The front edge of a robot's chassis plate carries two anti-tip balls and is weakened by openings behind them. This part ties that edge up to the steel bridge that holds the front castors.

- It fills the height between the plate's top and the bridge's underside: 43 mm.
- Screws: M6 from below through 5 mm of plate and M6 from above through 3 mm of bridge, on the same two axes, 150 apart. They reach 11 and 13 mm into the part.
- The balls stand 23 mm ahead of the screw line. Each may take 245 N upward, three times that as a blow.
- Room fore and aft: a floor sensor 10 mm behind the screw line, the edge of the skirt's hem 11 mm ahead of it. The hem is notched round the balls' nuts, which are 17 mm ahead.
- Castor wheels sweep a 41 mm radius about points 65 outboard of each screw and 21 behind it.
- One per robot, 120 a year; keep it light.

The part is a short wall loaded up and down, so I cut its profile from 12 mm aluminium plate by laser and stand it on edge. Only the four tapped holes need a second machine.

It is 184 long, which leaves 17 mm beyond each screw and stays clear of the castors. Twelve millimetres leaves 3 mm of metal on each side of an M6 thread and fits between the sensor and the skirt's hem, with 4 mm to spare behind and 5 mm ahead.

The threads run in from both edges on the same axis. A window of 16 × 17 between them lets each one break out after 13 mm, so there are no blind holes to tap and no chips trapped at the bottom. Three 24 mm holes take weight out of the middle, where no screw pulls. They leave 9.5 mm above and below.

The model, in CadQuery:

```python
"""Nose beam. Lies on its side: x across the robot, y up."""

import cadquery as cq

SIDES = -1, 1
HEM_Z = 28
RIVET_HEAD = 1
BASE_Z = HEM_Z - RIVET_HEAD  # the bottom plate's top
CASTOR_H = 70
NOSE, NOSE_SCREW_Y = (12, 184, CASTOR_H - BASE_Z), 75  # ties the plate's nose to the front bridge, behind the front balls
NOSE_THREAD, NOSE_WINDOW, NOSE_HOLE, NOSE_PITCH = 13, 16, 24, 40

thickness, length, height = NOSE

windows = (
    cq.Workplane("XY")
    .rarray(2 * NOSE_SCREW_Y, 1, 2, 1)
    .rect(NOSE_WINDOW, height - 2 * NOSE_THREAD)
    .extrude(thickness)
    .edges("|Z")
    .fillet(4)
)  # the tapped holes run out into these

holes = (
    cq.Workplane("XY")
    .rarray(NOSE_PITCH, 1, 3, 1)
    .circle(NOSE_HOLE / 2)
    .extrude(thickness)
)

screws = (
    cq.Workplane("XZ")
    .pushPoints([(s * NOSE_SCREW_Y, thickness / 2) for s in SIDES])
    .circle(6 / 2)
    .extrude(height / 2, both=True)
)  # M6

result = (
    cq.Workplane("XY")
    .box(length, height, thickness, centered=(True, True, False))
    .cut(windows)
    .cut(holes)
    .cut(screws)
)
```
